A cord drum behind the right shoulder raises the arm of a powered frame. This housing closes round it. Distances run back along the drum's axis from the swing axis.

- Front: a knuckle ends at 26, with a spigot 37.7 mm across and 4 long, three M4 screws, and a 5 mm dowel 40 mm below the axis.
- Drum: 36 mm across, 30.5 to 43.5. Cords leave downward, at 34.5 on the outer side and at 39.5 on the wearer's, 16 mm from the axis, leaning in 7 degrees. Their sheaths end in ferrules 10 × 10 mm.
- A 5 × 36 mm pin across the shaft at 47 must stop at 0 and 90 degrees. At 0 the arm hangs and the pin lies level; its outer end rises with the arm.
- Rear bearing 8 × 22 × 7 from 66; angle sensor 14 × 3 mm from 74.6, its lead leaving below.
- Behind: a hanging link at 88, two M4 screws. A 5 mm rod stands 24 mm toward the wearer, at 44.
- Peak torque 15 N m.

12 a year.

At 15 N m the working cord pulls 15 / 0.016 = 940 N, and its sheath pushes up just as hard. That thrust sets the print's direction. The housing is solid PETG, standing on its rear end, so the thrust runs along the layers. Each ferrule bears on about 71 mm², or 13 MPa.

Standing this way, the bores for spigot, drum, bearing and sensor are upright and come out round. The ferrules' seats lie flat, so they get a teardrop roof and need no support.

The spigot's bore is 38 mm. Behind the drum a 23 mm way lets the rear bearing through. Beside it only the stop pin's sweep is cleared, and the two lugs left standing stop the pin at 0 and 90 degrees. Slits from the front face let the fitted cords pass as the housing slides on.

An eye on the wearer's side holds the rod. Two pockets open downward, and a duct leads the sensor's cable out below. With a wall kept under the rear bearing, the duct would leave the sensor's pocket through a neck of only 3.5 × 5 mm: the 3 mm cable would pass, but not its plug, which needs 5 × 9.5 mm. So the duct also slots the bottom of the bearing's seat, and opens 11.6 × 5 mm, from 66 to 77.6. The plug goes down through it before the housing slides on, and the bearing then covers the slot. Beside the slot the bearing still has 17 × 7 mm to rest on, where even the cord's whole 940 N would be 8 MPa.

The part in build123d (millimetres):

```python
"""Shoulder housing R."""

import math
from collections import namedtuple
from functools import cache
from build123d import *

X, Y, Z = Vector(1, 0, 0), Vector(0, 1, 0), Vector(0, 0, 1)
CENTRE = (0, 0)
CUT = Mode.SUBTRACT


def polar(radius, angle):
    return radius * math.cos(math.radians(angle)), radius * math.sin(math.radians(angle))


Fixing = namedtuple("Fixing", "head d length spots way grip end")
LIMITS = {
    "hip abduction": (-15, 35), "hip flexion": (-20, 110), "hip rotation": (-5, 30), "knee": (0, 120), "ankle": (-40, 40),
    "shoulder blade": (-20, 20), "shoulder swing": (-30, 100), "shoulder abduction": (0, 90), "shoulder flexion": (-30, 140),
    "arm slide": (60, 192),  # from the shoulder down to the cuff
}
BOND = 0.2
NIP = 0.05
INSERT_LENGTH = {3: 4, 4: 6}
BEARINGS = {"688": (8, 16, 5, 10.6), "608": (8, 22, 7, 12.5), "6802": (15, 24, 5, 17.9), "6804": (20, 32, 7, 23.8),
            "crossed roller": (25, 41, 8, 32)}  # bore, outside, width, inner ring
SENSOR_D = 14
SENSOR_THICK = 3
SENSOR_GAP = 1.6
SPLICE = 2.4  # each end of a cord is a locked eye splice round an anchor pin, set under 1.5 kN; this thick over the 80 mm of its buried tail
LEAD_DUCT = (5, 9.5)  # the first is the width of the duct for the sensor's lead
FERRULE_D = 10
FERRULE = 10
HARD_PIN = 5
SHOULDER_SECTION = [(18, -48, 4), (36, -10, 4), (10, 29, 6), (-10, 29, 6), (-30, -12, 6), (-18, -48, 4)]
SHOULDER_SEAM, SHOULDER_END = 26, 88
SHOULDER_DOWEL = (5, 16)
SHOULDER_DOWEL_AT = (0, -40)
SHOULDER_PULLEY_D = 32
SHOULDER_GROOVES = (34.5, 39.5)
SHOULDER_ANCHOR_Y = sum(SHOULDER_GROOVES) / 2
SHOULDER_CORD_LEAN, SHOULDER_CORD_STOP = 7, 37
SHOULDER_BEARINGS = (11, 66)
SHOULDER_FIX = Fixing("Cap", 4, 12, [(x, SHOULDER_SEAM - 6, z) for x, z in ((25, -3), (-23, -9), (0, -28))], Y, 6, "insert")
HANGING_FIX = Fixing("Button", 4, 20, [(0, SHOULDER_END + 14, z) for z in (4, -38)], -Y, 14, "insert")
STAY_D = 5
STAY_Y = 44
STAY_TOP = -24
STAY_X, STAY_EYE, STAY_GRIP = -24, 5.5, 10  # the rod sits in an eye here and in one on the hanging link, both on the wearer's side, so that the arm swings back past it
SHOULDER_LEAD_Y = 56
PLANES = {"x": Location(Plane.YZ), "y": Location(Plane.XZ), "z": Location()}


def frame(origin, way, across=None):
    """A place whose z points along way."""
    way = Vector(way).normalized()
    across = Vector(across) if across is not None else X if abs(way.X) < 0.9 else Y
    return Location(Plane(origin, across - way * across.dot(way), way))


def outline(corners):
    """A face from corners (u, v) or (u, v, radius)."""
    with BuildSketch() as sketch:
        Polygon(*[c[:2] for c in corners], align=None)
        for u, v, radius in (c for c in corners if len(c) > 2 and c[2]):
            fillet(sketch.vertices().sort_by_distance((u, v, 0))[0], radius)
    return sketch.face()


def rect(u0, u1, v0, v1, radius=0):
    return outline([(u0, v0, radius), (u1, v0, radius), (u1, v1, radius), (u0, v1, radius)])


def disc(d, at=CENTRE):
    return Face(Wire.make_circle(d / 2, Plane((*at, 0))))


def teardrop(d):
    """A hole that lies in a print, with a roof toward +v that needs no support."""
    side, top = polar(d / 2, 45)[0], d / 2 + 0.2
    roof = both_sides([(side, side), (2 * side - top, top)])
    return Face(Wire([Edge.make_three_point_arc(roof[-1], (0, -d / 2), roof[0]), *(Edge.make_line(*ends) for ends in zip(roof, roof[1:]))]))


def both_sides(half):
    """The corners of an outline that is the same to both sides of u = 0."""
    return half + [(-c[0], *c[1:]) for c in reversed(half)]


def hull(*circles):
    """The face that a taut string round circles (u, v, radius) encloses; they are given anticlockwise."""
    runs = []
    for (u0, v0, r0), (u1, v1, r1) in zip(circles, circles[1:] + circles[:1]):
        angle = math.degrees(math.atan2(v1 - v0, u1 - u0) - math.acos((r0 - r1) / math.hypot(u1 - u0, v1 - v0)))
        runs.append((Vector(u0, v0) + polar(r0, angle), Vector(u1, v1) + polar(r1, angle), angle))
    edges = []
    for (u, v, radius), before, after in zip(circles, runs[-1:] + runs[:-1], runs):
        middle = before[2] + (after[2] - before[2]) % 360 / 2
        edges += [Edge.make_three_point_arc(before[1], Vector(u, v) + polar(radius, middle), after[0]), Edge.make_line(*after[:2])]
    return Face(Wire(edges))


def sector(inner, outer, first, last):
    middle = (first + last) / 2
    arcs = [Edge.make_three_point_arc(*(polar(r, a) for a in (first, middle, last))) for r in (inner, outer)]
    return Face(Wire([*arcs, *(Edge.make_line(polar(inner, a), polar(outer, a)) for a in (first, last))]))


def pad(axis, face, start, end, mode=Mode.ADD, bevel=(0, 0)):
    """Extrudes a sketch along x (drawn in y, z), y (in x, z), z (in x, y) or a frame's z. bevel: chamfers at start and end."""
    place = PLANES[axis] if isinstance(axis, str) else axis
    if isinstance(axis, str) and axis == "y":
        start, end, bevel = -end, -start, bevel[::-1]
    solids = []
    for one in face if isinstance(face, list) else [face]:
        solid = extrude(Pos(0, 0, start) * one, end - start, dir=Z, mode=Mode.PRIVATE).solid()
        for size, side in zip(bevel, (0, -1)):
            if size:
                solid = solid.chamfer(size, None, solid.faces().sort_by(Axis.Z)[side].outer_wire().edges())
        solids.append(place * solid)
    add(solids, mode=mode)


def cut(axis, face, start, end):
    pad(axis, face, start, end, CUT)


def bore(axis, spots, d, start, end):
    cut(axis, [disc(d, spot) for spot in (spots if isinstance(spots, list) else [spots])], start, end)


def turned(profile, place=Location(), mode=Mode.ADD):
    """Revolves a profile of (diameter, z) about z."""
    section = Plane.XZ * outline([(d / 2, z) for d, z in profile])
    add(place * revolve(section, Axis.Z, mode=Mode.PRIVATE), mode=mode)


def seat(place, d, depth, lead=0.5):
    """A bore from the place's z = 0 down, with a lead-in."""
    turned([(0, 0), (d + 2 * lead, 0), (d, -lead), (d, -depth), (0, -depth)], place, CUT)


def insert_holes(fix):
    for spot in fix.spots:
        bore(frame(spot, fix.way), CENTRE, fix.d + 1, fix.grip, max(fix.grip + INSERT_LENGTH[fix.d], fix.length) + 1)


def bearing_seat(place, bearing, deeper=0):
    """In a print a bearing is a light press fit, and stays on its shaft when the print is drawn off."""
    _, outside, width, _ = BEARINGS[bearing]
    seat(place, outside - NIP, width + deeper)


def sensor_seat(place, bearing, gap, notch):
    """A bearing's seat from the place's z = 0 down, and the angle sensor's pocket behind it, with a notch toward +x for its lead."""
    _, outside, width, _ = BEARINGS[bearing]
    bearing_seat(place, bearing)
    cut(place, [disc(SENSOR_D), rect(0, outside / 2 - 1.5, -notch / 2, notch / 2)], -width - gap - SENSOR_THICK, -width)


SHOULDER_FLOOR, SHOULDER_RIM = SHOULDER_SECTION[0][1], SHOULDER_PULLEY_D + 4
SHOULDER_BORE = SHOULDER_RIM + 2
SHOULDER_CROWN = [(SHOULDER_SEAM - 1, 40), (SHOULDER_SEAM - 1, 29.5), (60, 29.5, 70), (SHOULDER_END + 1, 17), (SHOULDER_END + 1, 40)]
SHOULDER_LEAD_WAY = [(SHOULDER_LEAD_Y - 5, SHOULDER_FLOOR - 1), (SHOULDER_LEAD_Y + 5, SHOULDER_FLOOR - 1), (SHOULDER_LEAD_Y + 8, -31), (79, -31), (79, -9),
                     (SHOULDER_LEAD_Y - 5, -9)]  # it slots the rear bearing's seat, so that the lead's plug passes
SHOULDER_DRUM_END = SHOULDER_ANCHOR_Y + 6.5
SHOULDER_POCKET = [(6, 84, 2), (6, 53.5), (10.5, 49), (15, 53.5), (15, 84, 2)]  # one on each side, open downward
SHOULDER_FACET = frame((SHOULDER_SECTION[0][0], 0, SHOULDER_FLOOR), (38, 0, -18), Y)  # the lower outer face: x runs back, y up
SHOULDER_SLOT, SHOULDER_PORT = (30, 44, 12, 17, 2.4), ((54, 7), 6)
SHOULDER_EYE = [(-18, STAY_Y - STAY_EYE), (STAY_X - STAY_EYE, STAY_Y - STAY_EYE, 4), (STAY_X - STAY_EYE, STAY_Y + 3, 4), (-18, STAY_Y + 16)]  # its ramp prints without support


def shoulder_cords():
    """Where each cord leaves the shoulder drum; z points along it."""
    (x, z), (down, inward) = polar(SHOULDER_PULLEY_D / 2, -SHOULDER_CORD_LEAN), polar(1, SHOULDER_CORD_LEAN)
    return [frame((side * x, y, z), (-side * inward, 0, -down)) for side, y in zip((1, -1), SHOULDER_GROOVES)]


def shoulder_stop_room():
    """What the stop pin sweeps, round the way of the rear bearing; the two lugs are what is left."""
    (low, high), radius = LIMITS["shoulder abduction"], SHOULDER_RIM / 2 + 1
    ends = [Rot(0, 0, end) * rect(0.4 - radius, radius - 0.4, -HARD_PIN / 2, HARD_PIN / 2) for end in (low, high)]
    return [disc(BEARINGS["608"][1] + 1), *(sector(10, radius, turn + low, turn + high) for turn in (0, 180)), *ends]


@cache
def make_shoulder_housing_l():
    with BuildPart() as part:
        pad("y", outline(SHOULDER_SECTION), SHOULDER_SEAM, SHOULDER_END, bevel=(0, 1.5))
        cut("x", outline(SHOULDER_CROWN), -40, 40)
        pad("z", outline(SHOULDER_EYE), STAY_TOP - STAY_GRIP, STAY_TOP + 3)
        seat(frame((0, SHOULDER_SEAM, 0), -Y), SHOULDER_BORE, SHOULDER_DRUM_END + 1 - SHOULDER_SEAM)
        bore("y", SHOULDER_DOWEL_AT, SHOULDER_DOWEL[0] + BOND, SHOULDER_SEAM, SHOULDER_SEAM - 6 + SHOULDER_DOWEL[1])
        cut("y", shoulder_stop_room(), SHOULDER_DRUM_END + 1, SHOULDER_BEARINGS[1])
        sensor_seat(frame((0, SHOULDER_BEARINGS[1], 0), -Y, -Z), "608", SENSOR_GAP, LEAD_DUCT[0])
        for cord in shoulder_cords():
            ends = [(cord * Pos(0, 0, along)).position for along in (0, 18)]
            cut("y", hull(*((end.X, end.Z, SPLICE / 2 + 0.1) for end in ends)), SHOULDER_SEAM, cord.position.Y)  # the cord passes this slit as the housing goes on
            bore(cord, CENTRE, SPLICE + 0.6, 0, SHOULDER_CORD_STOP)
            cut(cord, teardrop(FERRULE_D + BOND), SHOULDER_CORD_STOP, SHOULDER_CORD_STOP + FERRULE + 2)
        cut("z", [outline([(side * x, *rest) for x, *rest in SHOULDER_POCKET]) for side in (-1, 1)], SHOULDER_FLOOR, -22)
        cut(SHOULDER_FACET, rect(*SHOULDER_SLOT), -3, 1)
        bore(SHOULDER_FACET, *SHOULDER_PORT, -10, 1)
        bore("z", (STAY_X, STAY_Y), STAY_D + BOND, SHOULDER_FLOOR, STAY_TOP + 0.5)
        cut("x", outline(SHOULDER_LEAD_WAY), -LEAD_DUCT[0] / 2, LEAD_DUCT[0] / 2)
        for fix in (SHOULDER_FIX, HANGING_FIX):
            insert_holes(fix)
    return part.part


piece = make_shoulder_housing_l()

with BuildPart() as part:
    add(piece)
    mirror(about=Plane.YZ, mode=Mode.REPLACE)

result = part.part
```
